A hollow 20 mm shaft turns a robot's arm; two 6004 bearings (20 x 42 x 12) carry it, with 34 mm long spacers between their inner and their outer rings. Design what holds them. It serves both arms and the neck.

Datum: outer face of the 8 mm frame plate; angles from the line to the motor, anticlockwise as seen from outside.
- Plate: 50.3 mm opening, four M4 threads at 45° on a 59 mm circle for button screws (heads 2.2 mm high), 4 mm dowels at ±90° on it.
- The shaft's flange begins 10 mm outside; its gear begins 61 mm inside.
- Motor: 56 mm across, its axis 56.25 mm away.
- Tilting load 18 N m; gear force 660 N.
- End stops: a 4 mm pin on the moving side sweeps a 58 mm circle and reaches to 11 mm outside the plate. It hangs at -62° (left) or -118° (right). It must be stopped 50° behind and 185° ahead (ahead is clockwise on the left arm, anticlockwise on the right); the neck has both pins and stops at ±50°.
- 180 a year.

Both seats must line up, so I turn them in one chucking from 6061 bar, with the spigot.

The 50 mm spigot reaches 57 mm inward. That ends 4 mm before the gear and clears the motor by 3.25 mm. It lets the bearings stand 46 mm apart between centres, so 18 N m becomes about 390 N on each; the gear adds nearly 1 kN on the inner one. The wall is 4 mm, and 2.75 at the circlip groove that keeps the bearings in. At the outer end a 2 mm lip with a 37 mm bore stops the first ring.

The flange is 68 mm across and 8 mm thick, deep enough to hold pressed pins. Its face stays 2 mm off the shaft's flange. The moving stop pin passes 3 mm above that face, so 0.8 mm over the button heads; a cap screw's 4 mm head would catch it.

For the stops it has four holes of 3.98 mm on the 58 mm circle, at -4, 75, 105 and 184°. Each is one pin's width beyond the wanted angle. Each drive uses two, so one housing fits all.

The model, in FreeCAD:

```python
"""Bearing housing. z = 0 is the outer face of the shaft's flange, 16 mm outside the frame plate's outer face; z points outward, and x to the motor (the servo).
The saddle is the moving part on the shaft's flange; it carries the moving stop pin."""

import math
import FreeCAD as App
import Part
from FreeCAD import Vector

Z = Vector(0, 0, 1)
CLEAR = {2: 2.4, 3: 3.4, 4: 4.5, 5: 5.5, 6: 6.6, 8: 9}
MAIN, MAIN_Z = (20, 42, 12), (-22, -68)  # bearings 6004
DRIVE_PLATE, HOUSING_R, HOUSING_FLANGE, HOUSING_END, HOUSING_PCD = -16, 25, 34, -73, 59
HOUSING_DOWEL = (4, 16)  # ISO 2338; two of them and the servo's pins fix the gears' centres
PITCH_RANGE = (-40, 180)
YAW_RANGE = (-45, 45)
OVERRUN = 5
STOP_PIN, STOP_PCD, STOP_OFFSET = (4, 12), 58, 28  # ISO 8734; the saddle has a hole so many degrees each side of its middle, for a left and a right arm
STOP_PIN_HOLE = STOP_PIN[0] - 0.02  # reamed under size for a press fit
YAW_STOPS = (YAW_RANGE[0] - OVERRUN, YAW_RANGE[1] + OVERRUN)
PITCH_STOPS = (YAW_STOPS[0], PITCH_RANGE[1] + OVERRUN)  # the rear one is in one of the neck's holes; between the two the servo's encoder makes less than a turn


def sink(d, depth, *places):
    """Holes from each place down its -z."""
    return [Part.makeCylinder(d / 2, depth, place, -Z) for place in places]


def drilled(shape, table):
    """Holes from rows of (kind, diameter, depth, places). kind: "drill" or "ream"."""
    tools = []
    for kind, d, depth, places in table:
        tools += sink(d, depth, *places)
    return shape.cut(tools)


def circle_of(pcd, count, first=45):
    return [(pcd / 2 * math.cos(a), pcd / 2 * math.sin(a)) for a in (math.radians(first + 360 * k / count) for k in range(count))]


CIRCLIP_IN = (44.5, 1.75, 1.85)
BORE_R = MAIN[1] / 2
HOUSING = [(18.5, -8), (HOUSING_FLANGE - 0.5, -8), (HOUSING_FLANGE, -8.5), (HOUSING_FLANGE, DRIVE_PLATE), (HOUSING_R, DRIVE_PLATE), (HOUSING_R, HOUSING_END + 0.8),
           (HOUSING_R - 0.8, HOUSING_END), (BORE_R + 0.6, HOUSING_END), (BORE_R, HOUSING_END + 0.6), (BORE_R, MAIN_Z[1] - CIRCLIP_IN[2]), (CIRCLIP_IN[0] / 2, MAIN_Z[1] - CIRCLIP_IN[2]),
           (CIRCLIP_IN[0] / 2, MAIN_Z[1]), (BORE_R, MAIN_Z[1]), (BORE_R, MAIN_Z[0] + MAIN[2]), (18.5, MAIN_Z[0] + MAIN[2])]
PINS_TOUCH = 2 * math.degrees(math.asin(STOP_PIN[0] / STOP_PCD))  # degrees between two stop pins that meet


def saddle_stop(side, pitch=0):
    """Where the saddle's pin stands on its flange, on a left (1) or right (-1) arm."""
    return circle_of(STOP_PCD, 1, side * (STOP_OFFSET - pitch) - 90)[0]


HOUSING_STOPS = {side: [saddle_stop(side, PITCH_STOPS[0] - PINS_TOUCH), saddle_stop(side, PITCH_STOPS[1] + PINS_TOUCH)] for side in (1, -1)}  # rear, overhead
HOUSING_HOLES = [("drill", CLEAR[4], 8, [Vector(x, y, -8) for x, y in circle_of(HOUSING_PCD, 4)]),
                 ("ream", HOUSING_DOWEL[0], 8, [Vector(x, y, -8) for x, y in circle_of(HOUSING_PCD, 2, 90)]),
                 ("ream", STOP_PIN_HOLE, 8, [Vector(x, y, -8) for points in HOUSING_STOPS.values() for x, y in points])]

profile = Part.makePolygon([Vector(r, 0, z) for r, z in HOUSING + HOUSING[:1]])
piece = Part.Face(profile).revolve(Vector(0, 0, 0), Z, 360)
piece = drilled(piece, HOUSING_HOLES)

result = piece
Part.show(result)
```
